A throttle screw in the cap of an air cylinder must not come out when a user turns it too far, because air pressure stands behind it. This part keeps it in.
- It sits in a hole 8 mm across and 3 mm deep in a die-cast aluminium face. Nothing may stand out of that face.
- The throttle screw lies behind it on the same axis. Its head is 6.8 mm across and must be stopped at the floor of the 8 mm hole.
- The screw's stem, 4.6 mm across with a 1 mm slot in its end, must pass through and turn freely. The stem's end lies 0.5 to 2.5 mm below the face.
- A screwdriver must find the slot from outside.
- The part is fitted once and not removed in normal use.
- Needed: 10,000 a year, for use at -10 to +80 °C.

A plain pressed ring does this job. A threaded ring could be unscrewed along with the needle, and a snap ring would need a groove in a hole only 3 mm deep.

The ring is 8.04 mm across for the 8 mm hole, so it holds by its press fit, and a 0.2 mm chamfer starts it straight. It is 3 mm long and ends flush with the face. Its 5 mm bore gives the stem 0.2 mm all round and overlaps the 6.8 mm head by 0.9 mm all round. A 90° countersink, 7 mm across at the face, guides the screwdriver to the slot.

It is turned from brass bar and parted off; C360 cuts cleanly at this size. It is then tumbled and nickel plated.

The model, in FreeCAD:

```python
"""Needle retainer."""

import FreeCAD as App
import Part
from FreeCAD import Vector

RETAINER_SEAT_D, RETAINER_L = 8, 3
RETAINER_D, RETAINER_BORE = RETAINER_SEAT_D + 0.04, 5

profile = Part.makePolygon([
    Vector(RETAINER_BORE / 2, 0, 0),
    Vector(RETAINER_D / 2 - 0.2, 0, 0),
    Vector(RETAINER_D / 2, 0, 0.2),
    Vector(RETAINER_D / 2, 0, RETAINER_L),
    Vector(RETAINER_BORE / 2 + 1, 0, RETAINER_L),
    Vector(RETAINER_BORE / 2, 0, RETAINER_L - 1),
    Vector(RETAINER_BORE / 2, 0, 0),
])
retainer = Part.Face(profile).revolve(Vector(0, 0, 0), Vector(0, 0, 1), 360)

result = retainer
Part.show(result)
```
